The drive motor of a tug stands upright and turns with its steered wheel. Should the steering control fail, a finger on the motor must meet a fixed post before the cables are torn. Radii are from the steering axis; heights are from the deck over which the finger swings.

- The motor has a flat pad at radius 73, 60 mm wide, with two M8 threads 44 mm apart at height 26.5.
- The posts are 22 mm in diameter, at radius 118 and 104° to each side of straight ahead. They reach from height 0 to 36.
- Normal steering is ±90°; contact should come about 2° later.
- Screw heads on the deck reach height 10.
- At straight ahead, a sensor of 12 mm diameter with its face at radius 134 and height 26.5 must detect the finger.
- Steering torque: up to 480 N m.
- Indoors; 120 a year.

The width follows from the angle. A 28 mm finger touches a 22 mm post when their centres are asin(25/118) = 12° apart, so it stops at 92°.

The tip reaches radius 132. That passes the post and leaves 2 mm to the sensor, which sees a broad steel end.

Contact is 115 mm from the steering axis, so 480 N m gives 4.2 kN. At the foot's edge, 30 mm further in, that is 126 N m. A section 28 wide and 15 thick has 1,960 mm³, so the stress is 64 MPa, and plain S235 will do.

It is laser-cut from 15 mm plate as a T. The foot is 60 mm wide and 12 mm deep, with two 9 mm holes drilled through it edgeways for the M8 screws. The finger lies between heights 19 and 34: above the screw heads and within the posts. Zinc plating keeps off rust.

CAD program (CadQuery, mm):

```python
"""Stop finger. Turns with the motor, and meets a post 2 degrees past each end of the steering's range.

The origin lies on the face of the motor's pad, at radius 73 and height 19. The finger points outward along -Y, and Z is up.
"""

import cadquery as cq

STOP_R = 118
CLEAR = {3: 3.4, 4: 4.5, 5: 5.5, 6: 6.6, 8: 9, 10: 11, 12: 13.5}
BOTH = (-1, 1)

FINGER_PAD, FINGER_W, FINGER_T, FINGER_FOOT, FINGER_SCREW_X = 73, 28, 15, (60, 12), 22

half, foot, tip = FINGER_FOOT[0] / 2, -FINGER_FOOT[1], FINGER_PAD - STOP_R - 14

finger = (
    cq.Workplane("XY")
    .polyline([
        (half, 0), (half, foot), (FINGER_W / 2, foot), (FINGER_W / 2, tip),
        (-FINGER_W / 2, tip), (-FINGER_W / 2, foot), (-half, foot), (-half, 0),
    ])
    .close()
    .extrude(FINGER_T)
)
finger = finger.edges("|Z").edges("<Y").fillet(5)
finger = (
    finger.edges("|Z")
    .edges(cq.selectors.BoxSelector(
        (-FINGER_W / 2 - 1, foot - 0.5, 0), (FINGER_W / 2 + 1, foot + 0.5, FINGER_T)
    ))
    .fillet(1)
)
finger = (
    finger.faces(">Y")
    .workplane(origin=(0, 0, FINGER_T / 2))
    .pushPoints([(s * FINGER_SCREW_X, 0) for s in BOTH])
    .hole(CLEAR[8])
)

result = finger
```
